A foam tail swings from side to side behind our display dinosaur, and it needs a backbone. The tail hangs on an upright pivot sleeve, 22 mm in diameter, which is also welded to a 3 mm lever plate. A gusset on top of the plate runs from the sleeve to 85 mm behind the pivot axis. With the pivot axis and the plate's underside as datum, the backbone starts at the sleeve, runs level under the plate, and from about 120 mm back follows the tail down at 52 degrees to the level. It should support the foam to roughly 600 mm behind and 630 mm below the datum, where the tail is only about 64 mm wide.

Two rings that hold the foam's wide part are welded on by short struts. Visitors lean on the tail or tug it sideways: 100 N at the far end. Keep it light, since it swings all day. Forty a year.

Low weight with bending from any side points to round tube. The sloping run is 790 mm long, so 100 N at its end makes 79 N m at the bend. A 22 × 2 mm tube in S355 sees 137 MPa there. The sloping run alone gives about 12 mm at the tip; bending and twist in the level part bring that to about 19 mm if the lever plate lends no stiffness, which the foam hides.

In the level part a sideways tug also twists the tube. With 52 N m of bending and 62 N m of torsion behind the lever plate's gusset, the combined stress stays near 130 MPa, so one section suits the whole length.

It is one tube with one 52 degree bend, which avoids a welded joint at the most loaded place. The bend radius is 66 mm, three diameters, so the wall shouldn't flatten. The level run touches the underside of the lever plate, ready to be welded to it. Its front end is notched for the pivot sleeve: cut square at the sleeve's back, it would meet the round sleeve only at top and bottom, and its sides would stand up to 11 mm off, too far to weld. So the tube starts 11 mm further forward, at the pivot axis, and a notch of 22.2 mm diameter is cut through it about that axis. The end then follows the 22 mm sleeve with a gap of 0.1 mm, ready to be welded, and its sides reach to 1.5 mm behind the axis.

CAD program (build123d, mm):

```python
"""Tail core. The pivot axis stands at x = -420, the lever plate's underside lies at z = 903.5, and the tail runs back toward -x."""

from build123d import *

TAIL_PIVOT = (-420, 905)  # x of the upright pivot axis, z of the lever plate's mid-thickness
PLATE = 3
SLEEVE = 22
TAIL_TUBE, TAIL_WALL, TAIL_SLOPE, TAIL_LENGTH, TAIL_BEND = 22, 2, 52, 790, 66
TAIL_KNEE = Vector(-540, 0, TAIL_PIVOT[1] - PLATE / 2 - TAIL_TUBE / 2)
TAIL_FRAME = Plane(TAIL_KNEE, x_dir=(0, 1, 0), z_dir=Vector(-1, 0, 0).rotate(Axis.Y, -TAIL_SLOPE))
NOTCH = SLEEVE + 0.2  # diameter; the core starts at the pivot axis and is notched to fit round the sleeve, with a gap for the weld
TAIL_CORE = [Vector(TAIL_PIVOT[0], 0, TAIL_KNEE.Z), TAIL_KNEE, TAIL_KNEE + TAIL_FRAME.z_dir * TAIL_LENGTH]


def bent_line(points, radius):
    with BuildLine() as line:
        FilletPolyline(*points, radius=radius)
    return line.wire()


path = bent_line(TAIL_CORE, TAIL_BEND)
diameter = TAIL_TUBE
wall = TAIL_WALL

with BuildPart() as bar:
    with BuildSketch(Plane(path @ 0, z_dir=path % 0)):
        Circle(diameter / 2)
        if wall:
            Circle(diameter / 2 - wall, mode=Mode.SUBTRACT)
    sweep(path=path)
    with Locations((TAIL_PIVOT[0], 0, TAIL_KNEE.Z)):
        Cylinder(NOTCH / 2, 2 * diameter, mode=Mode.SUBTRACT)  # the notch for the pivot sleeve

result = bar.part
```
